Body and grip of a pistol-grip air drill, 6,000 a year. Datum: drive axis at the front face, x to the back.

- Gear case: M37 × 1, 9.5 mm deep; it clamps the 34 mm motor with 9 kN onto a floor at x = 62.5.
- Motor ports: two feeds underneath, 4.5 mm each side of centre, x = 47 to 53.5; exhaust on top, x = 39.5.
- Valve bushing: 16 mm, pressed in, x = 37.5 to 58.2, 33 mm below the axis; feed ports above at x = 51.5, side vents at 43.5. Its thumb lever needs stops 64° apart.
- Trigger: 15.8 × 20.4 mm, on the valve's axis.
- Cross pin, which keeps the valve in: 2.5 × 24 mm spring pin, from side to side at x = 34.5, 26 mm below the axis.
- Key ball, which keeps the motor from turning: 3 mm, let into the motor's top at x = 15.7 and standing 0.85 mm proud; it slides in from the front.
- Diffuser: 45 × 27 × 2.5 mm, sunk in the foot; two 2.9 mm tapping screws, 21 mm apart, 14 mm in front of the inlet's axis.
- Inlet: M16 × 1.5 with a 22 mm seat, leaning 11°, entering at x = 80.5, 102.5 mm below.
- O-rings: 12.5 × 1.5 mm round the valve, x = 58.2 to 60.5; 14 × 1.5 mm round the inlet, just above its seat.

Supply is 7 bar. Exhaust leaves at the foot, in front of the inlet. Leaked air gathers at x = 10 to 12 and must escape. Expect oil and drops.

Air has to climb from the foot to the valve, go on to two motor ports, and come back down past that valve. The two short feeds from valve to motor begin and end inside the casting, where no slide can reach them. I gravity die cast the housing in A356 round a sand core, with the parting in the middle plane and 1° of draft, then bore and tap the fits and paint it with those masked.

Pressure asks little: 0.7 × 12.4 / (2 × 2) = 2.2 MPa, even if the wall round the 12.4 mm supply bore were only 2 mm. An 11 mm wide groove of 38 mm diameter lets the exhaust run round the motor and into the duct at the front of the grip. The lever's slot is shaped so that its two ends are the stops. A 3 mm hole in the side at x = 12 lets leaked air out.

The tight spots are the foot and the cross pin. Between the inlet's seat and the exhaust duct stand 2 mm of metal, or 1.6 if the core shifts by 0.4. Between the diffuser's screw holes and the duct it is 1.4 mm, or 1.0; only exhaust passes there. Between the cross pin's hole and the trigger pocket it is 1.25 mm, or 0.85. The air pushes the valve forward against that pin with 0.7 × π/4 × 12.5² = 86 N, 43 N a side. Even if only 2 mm of the pin bears on each side, the wall sees 43 / (2 × 2 × 0.85) = 13 MPa in shear, which A356 carries easily.

The part in FreeCAD (millimetres):

```python
"""Housing."""

from math import cos, dist, radians, sin, tan
import FreeCAD as App
import Part
from FreeCAD import Vector

LARGE = (12, 32, 10)
SMALL_RELIEF = 15
RING_L = 16.5
SPACER_L = 5.5
BLEED_X = 12
BLEED_D = 3
MOTOR_D, CYLINDER_L, PLATE_L = 34, 34, 9
BALL_D = 3
BALL_R = 16.35
BALL_GROOVE_X = 17.7
FEED_X = 52
FEED_Y = 4.5
FEED_SIZE = (6, 5.4)
GALLERY_X, GALLERY_L, GALLERY_D = 34, 11, 38  # exhaust passage round the cylinder
CASE_X = -66
NOSE_WALL = 2.5
CASE_THREAD = 37
CASE_PITCH = 1
SPIGOT_L = 9.5
BEARING_X = CASE_X + NOSE_WALL
RING2_X = BEARING_X + 2 * LARGE[2]
MIDDLE_X = RING2_X + RING_L + SPACER_L
RING1_X = MIDDLE_X + LARGE[2]
PLATE_X = RING1_X + RING_L + SPACER_L
CYLINDER_X = PLATE_X + PLATE_L
REAR_PLATE_X = CYLINDER_X + CYLINDER_L
FLOOR_X = REAR_PLATE_X + PLATE_L
VALVE_Z, VALVE_BORE, SPOOL_D, VALVE_X, VALVE_END_X = -33, 16, 12.5, 25.5, 60.5
CHAMBER_END_X = 68.5
SPOOL_GLAND = 2.3
SPOOL_GLAND_D = 14.9
SWING = 32
LEVER_T = 6
LEVER_L = 25.5
CROSS_PIN_X = 34.5
CROSS_PIN_Z = -26
CROSS_PIN_D = 2.5
POCKET_END_X, POCKET_W, POCKET_H, ENTRY_H = 32, 17, 21.6, 7.5
BARREL_D, HEAD_R, HEAD_Z, DRAFT = 42, 21.5, 1, 1
CROWN = [(7, 70), (20, 71.5), (35, 72), (50, 72), (70, 72), (90, 72)]  # angle from the top, back x
ROWS = [*[(HEAD_Z + HEAD_R * cos(radians(a)), 22.5, back, HEAD_R * sin(radians(a)), 4, 14) for a, back in CROWN],
        (-6, 22, 72, 20.6, 4, 14), (-13, 19.5, 72, 17.8, 4, 15), (-20, 18.5, 73, 15.4, 4, 16), (-30, 19.5, 75, 14.5, 4, 17),
        (-38, 20, 78, 14.5, 4, 18), (-46.5, 21, 81, 14.5, 4.5, 18), (-48.5, 22, 81.5, 14.6, 5, 18), (-51, 28.5, 82.3, 14.7, 8, 18),
        (-53, 32.5, 82.8, 14.8, 11, 18), (-56, 35, 83.5, 15, 13, 18), (-63, 36.5, 85.3, 15.3, 14, 18), (-72, 38.5, 87.7, 15.5, 14, 18),
        (-82, 41.5, 90.5, 15.5, 14, 17), (-91, 44.3, 93, 15.5, 14, 16), (-97, 45, 94.8, 16, 14, 15), (-103, 43, 96.5, 16.5, 15, 15),
        (-108, 40.5, 98, 16.8, 16, 15), (-112, 39.5, 99, 17, 16, 15)]
BADGE_AT, BADGE_D, PANEL_AT, PANEL_SIZE, RELIEF = (36.5, 3), 29, (69.5, -94), (29, 7), 0.5
RAKE = 11  # of the foot and the inlet; FOOT's z runs up the inlet, its x to the back
FOOT = App.Placement(Vector(80.5, 0, -102.5), App.Rotation(Vector(0, 1, 0), -RAKE))
SUPPLY_D, SUPPLY_L, DUCT_L = 12.4, 71, 61.5
DIFFUSER_T = 2.5
DIFFUSER_W = 27
DIFFUSER_ENDS = (-20, -2)
FOOT_SCREWS = [(-14, -10.5), (-14, 10.5)]
INLET_THREAD = 16
INLET_PITCH = 1.5
INLET_IN = 30
GLAND_D = 16.5
GLAND_L = 2.5
SPOT_D, SPOT_Z, SPOT_WALL = 22, DIFFUSER_T + 1, 2  # the inlet's machined seat, and the wall between it and the exhaust duct


def placed(shape, frame):
    """The shape, moved from the origin into a frame."""
    shape.Placement = frame * shape.Placement
    return shape


def turned(profile, frame=App.Placement()):
    """A solid round piece from its (diameter, z) profile, along the frame's z."""
    points = [(0, profile[0][1]), *[(d / 2, z) for d, z in profile], (0, profile[-1][1])]
    section = Part.makePolygon([Vector(r, 0, z) for r, z in [*points, points[0]]])
    return placed(Part.Face(section).revolve(Vector(0, 0, 0), Vector(0, 0, 1), 360), frame)


def groove(outer, root, z, width):
    return [(outer, z - width / 2), (root, z - width / 2), (root, z + width / 2), (outer, z + width / 2)]


def drilled(d, depth):
    """The room that a drill leaves, from z = 0 up to the end of its full diameter."""
    return Part.makeCylinder(d / 2, depth).fuse(Part.makeCone(d / 2, 0, 0.3 * d, Vector(0, 0, depth)))


def along_x(x, z=0):
    """A round piece's own frame, at x on the drive's axis or z above it."""
    return App.Placement(Vector(x, 0, z), App.Rotation(Vector(0, 1, 0), 90))


def sideways(x, y, z):
    """A frame whose z points to -y and whose y points up."""
    return App.Placement(Vector(x, y, z), App.Rotation(Vector(1, 0, 0), 90))


def outline(corners, radii, z=0):
    """A closed outline at z, each corner rounded by its own radius."""
    points = [Vector(x, y, z) for x, y in corners]
    bends = []
    for before, corner, after, r in zip(points[-1:] + points[:-1], points, points[1:] + points[:1], radii):
        a, b = (before - corner).normalize(), (after - corner).normalize()
        half = a.getAngle(b) / 2
        inward = (a + b).normalize()
        bends.append((corner + a * (r / tan(half)), corner + inward * (r / sin(half) - r), corner + b * (r / tan(half)), r))
    edges = []
    for (start, middle, end, r), following in zip(bends, bends[1:] + bends[:1]):
        if r > 0:
            edges.append(Part.Arc(start, middle, end).toShape())
        edges.append(Part.LineSegment(end, following[0]).toShape())
    return Part.Wire(edges)


def rectangle(length, width, r=0, z=0):
    x, y = length / 2, width / 2
    return outline([(-x, -y), (x, -y), (x, y), (-x, y)], [r] * 4, z)


def oval(length, width, z=0):
    """An outline with round ends, along x."""
    r = width / 2
    x = length / 2 - r
    return Part.Wire([
        Part.LineSegment(Vector(-x, -r, z), Vector(x, -r, z)).toShape(),
        Part.Arc(Vector(x, -r, z), Vector(x + r, 0, z), Vector(x, r, z)).toShape(),
        Part.LineSegment(Vector(x, r, z), Vector(-x, r, z)).toShape(),
        Part.Arc(Vector(-x, r, z), Vector(-x - r, 0, z), Vector(-x, -r, z)).toShape(),
    ])


def round_core(d, end_d, length, r):
    """A drafted round core from z = 0, with a rounded end."""
    core = Part.makeCone(d / 2, end_d / 2, length)
    return core.makeFillet(r, [e for e in core.Edges if e.BoundBox.ZMin > length / 2])


BUSHING_END_X = VALVE_END_X - SPOOL_GLAND


def slice_of(z, front, back, half, nose, tail):
    """A level section of the housing; it leans in from the parting by the draft."""
    lean, full = half * tan(radians(DRAFT)), 0.58

    def nose_curve(y):
        return [(front, 0), (front + lean, full * y), (front + (1 - full) * nose, y), (front + nose, y)]

    def tail_curve(y):
        return [(back - tail, y), (back - (1 - full) * tail, y), (back - lean, full * y), (back, 0)]

    def bezier(points):
        curve = Part.BezierCurve()
        curve.setPoles([Vector(x, y, z) for x, y in points])
        return curve.toShape()

    return Part.Wire([
        bezier(nose_curve(half)),
        Part.LineSegment(Vector(front + nose, half, z), Vector(back - tail, half, z)).toShape(),
        bezier(tail_curve(half)),
        bezier(tail_curve(-half)[::-1]),
        Part.LineSegment(Vector(back - tail, -half, z), Vector(front + nose, -half, z)).toShape(),
        bezier(nose_curve(-half)[::-1]),
    ])


def even(rows, count=56):
    """Rows at even steps, on curves that pass through the given ones without overshoot."""
    steps = [dist(a[:4], b[:4]) for a, b in zip(rows, rows[1:])]
    rates = [[(v - u) / h for u, v in zip(a, b)] for a, b, h in zip(rows, rows[1:], steps)]
    slopes = [rates[0], *([2 * p * q / (p + q) if p * q > 0 else 0 for p, q in zip(a, b)] for a, b in zip(rates, rates[1:])), rates[-1]]
    for i in range(count):
        s, k = i * sum(steps) / (count - 1), 0
        while k < len(steps) - 1 and s > steps[k]:
            s, k = s - steps[k], k + 1
        t, h = s / steps[k], steps[k]
        yield [(1 - t) ** 2 * ((1 + 2 * t) * a + t * h * p) + t * t * ((3 - 2 * t) * b + (t - 1) * h * q)
               for a, b, p, q in zip(rows[k], rows[k + 1], slopes[k], slopes[k + 1])]


def pistol(inset=0):
    slices = [slice_of(z, front, back, half - inset, nose, tail) for z, front, back, half, nose, tail in even(ROWS)]
    return Part.makeLoft(slices, True, False, False, 8)


def housing_outside():
    side_y = -(POCKET_W / 2 - 3)
    stop = LEVER_T / 2 / cos(radians(SWING))
    # the sunk oval above the foot
    panel = Part.Face(oval(*PANEL_SIZE)).extrude(Vector(0, 0, 12))
    panel.rotate(Vector(0, 0, 0), Vector(0, 0, 1), RAKE)
    panel = placed(panel, sideways(PANEL_AT[0], -8, PANEL_AT[1])).cut(pistol(RELIEF))
    # the round seat for a badge
    seat_r = BADGE_D / 2 + 0.3
    seat = placed(
        Part.makeCone(seat_r, seat_r - HEAD_R * tan(radians(DRAFT)), HEAD_R),
        sideways(BADGE_AT[0], side_y, BADGE_AT[1]),
    ).common(placed(Part.makeCylinder(HEAD_R + RELIEF, FLOOR_X), along_x(0, HEAD_Z)))
    barrel = turned([(BARREL_D - 1, 0), (BARREL_D, 0.5), (BARREL_D, GALLERY_X), (GALLERY_D, GALLERY_X + 3)], along_x(0))
    # the lever's slot: its ends are the stops
    reach = stop + LEVER_L * tan(radians(SWING))
    ends = [(0, -stop), (0, stop), (-LEVER_L, reach), (-LEVER_L, -reach), (0, -stop)]
    slot = Part.Face(Part.makePolygon([Vector(VALVE_X - 0.5, y, VALVE_Z + z) for y, z in ends]))
    slot = slot.extrude(Vector(POCKET_END_X - VALVE_X + 0.5, 0, 0))
    # the lever's way in
    spread = 2 * 12 * tan(radians(DRAFT))
    entry = placed(
        Part.makeLoft([rectangle(12, ENTRY_H - 0.3), rectangle(12 + spread, ENTRY_H - 0.3 + spread, 0, 12)], True, True),
        sideways(VALVE_X - 4, side_y, VALVE_Z),
    )
    above_foot = placed(Part.makeBox(200, 200, 200, Vector(-100, -100, 0)), FOOT)
    return pistol().common(above_foot).fuse(barrel).fuse(seat).cut(panel).cut(slot).cut(entry)


def front_core():
    """Trigger pocket, supply chamber, the two feed passages and the recess behind the rotor, as cast."""
    pocket_l = POCKET_END_X + 1
    spread = pocket_l * tan(radians(DRAFT))
    pocket = placed(
        Part.makeLoft([
            rectangle(POCKET_H, POCKET_W, 2),
            rectangle(POCKET_H + 2 * spread, POCKET_W + 2 * spread, 2 + spread, pocket_l),
        ], True, True),
        App.Placement(Vector(POCKET_END_X, 0, VALVE_Z), App.Rotation(Vector(0, 1, 0), -90)),
    )
    chamber = placed(round_core(SPOOL_D, SPOOL_D - 0.8, CHAMBER_END_X - VALVE_END_X, 2), along_x(VALVE_END_X, VALVE_Z))
    recess = placed(round_core(SMALL_RELIEF, SMALL_RELIEF - 1, 4, 1.5), along_x(FLOOR_X))
    feed = Part.Face(rectangle(*FEED_SIZE, 2)).extrude(Vector(0, 0, -VALVE_Z - MOTOR_D / 2 + 1))
    feeds = [feed.translated(Vector(FEED_X, y, VALVE_Z + 3)) for y in (-FEED_Y, FEED_Y)]
    return pocket.multiFuse([chamber, recess, *feeds])


def duct(height=0):
    """The exhaust duct's outline, so far up from the foot; it narrows between the diffuser's screws."""
    lean = height * tan(radians(DRAFT))
    side = [(-30.5 + lean, 12.5 - lean), (-17.5 - lean, 12.5 - lean), (-17.5 - lean, 8 - lean), (-SPOT_D / 2 - SPOT_WALL - lean, 8 - lean)]
    points = [(x, -y) for x, y in side] + side[::-1]
    back_r = 9.5 - 2 * lean
    return outline(points, [back_r, *[1.5] * 6, back_r], height)


def foot_core():
    """Diffuser seat, supply bore and exhaust duct, which passes round the valve, in FOOT's frame."""
    passage = Part.Face(rectangle(7.6, 22, 2)).extrude(Vector(0, 0, 40)).translated(Vector(-22.8, 0, DUCT_L))
    around = Part.makeBox(80, 40, 40, Vector(-40, -20, DUCT_L)).cut(passage)
    seat_w = DIFFUSER_W + 2 * 0.2
    seat_l = DIFFUSER_ENDS[1] - DIFFUSER_ENDS[0] + seat_w
    spread = 2 * (DIFFUSER_T + 1) * tan(radians(3))
    seat = Part.makeLoft([oval(seat_l + spread, seat_w + spread, -1), oval(seat_l, seat_w, DIFFUSER_T)], True, True)
    seat = seat.translated(Vector(sum(DIFFUSER_ENDS) / 2, 0, 0))
    supply = round_core(SUPPLY_D, SUPPLY_D - 1, SUPPLY_L - DIFFUSER_T, 2).translated(Vector(0, 0, DIFFUSER_T))
    exhaust = Part.makeLoft([duct(DIFFUSER_T), duct(DUCT_L + 37)], True, True)
    return exhaust.cut(around).fuse(seat).fuse(supply)


THREAD_DEPTH = SPIGOT_L + 1.5
MOTOR_BORE = [(CASE_THREAD, 0), (CASE_THREAD, THREAD_DEPTH), (CASE_THREAD - CASE_PITCH, THREAD_DEPTH), (CASE_THREAD - CASE_PITCH, THREAD_DEPTH + 2),
              (MOTOR_D + 1, THREAD_DEPTH + 2), (MOTOR_D, THREAD_DEPTH + 2.5),
              *groove(MOTOR_D, GALLERY_D, GALLERY_X + GALLERY_L / 2, GALLERY_L), (MOTOR_D, FLOOR_X)]
PORT_THREAD_END = INLET_IN + 2.5
INLET_PORT = [(SPOT_D, DIFFUSER_T - 1), (SPOT_D, SPOT_Z), (GLAND_D + 0.8, SPOT_Z), (GLAND_D, SPOT_Z + 0.4), (GLAND_D, SPOT_Z + GLAND_L), (INLET_THREAD, SPOT_Z + GLAND_L),
              (INLET_THREAD, PORT_THREAD_END), (INLET_THREAD - INLET_PITCH, PORT_THREAD_END), (INLET_THREAD - INLET_PITCH, PORT_THREAD_END + 2.5)]
VALVE_SEAT = [(VALVE_BORE + 0.6, POCKET_END_X), (VALVE_BORE, POCKET_END_X + 0.3), (VALVE_BORE, BUSHING_END_X), (SPOOL_GLAND_D, BUSHING_END_X), (SPOOL_GLAND_D, VALVE_END_X)]
PILOT_D, PILOT_L, BALL_GROOVE_R = 2.3, 9, BALL_R + 0.1

pilot = drilled(PILOT_D, PILOT_L)
pilots = [placed(pilot.translated(Vector(x, y, DIFFUSER_T)), FOOT) for x, y in FOOT_SCREWS]
ball_groove = placed(Part.makeCylinder(BALL_D / 2, BALL_GROOVE_X), along_x(0, BALL_GROOVE_R))
cross_pin = placed(Part.makeCylinder(CROSS_PIN_D / 2, 2 * BARREL_D), sideways(CROSS_PIN_X, BARREL_D, CROSS_PIN_Z))
bleed = placed(Part.makeCylinder(BLEED_D / 2, BARREL_D / 4), sideways(BLEED_X, BARREL_D / 2, 0))

result = housing_outside()
for tool in [
    front_core(),
    placed(foot_core(), FOOT),
    turned(MOTOR_BORE, along_x(0)),
    turned(VALVE_SEAT, along_x(0, VALVE_Z)),
    turned(INLET_PORT, FOOT),
    *pilots,
    ball_groove,
    cross_pin,
    bleed,
]:
    result = result.cut(tool)
result = result.removeSplitter()
Part.show(result)
```
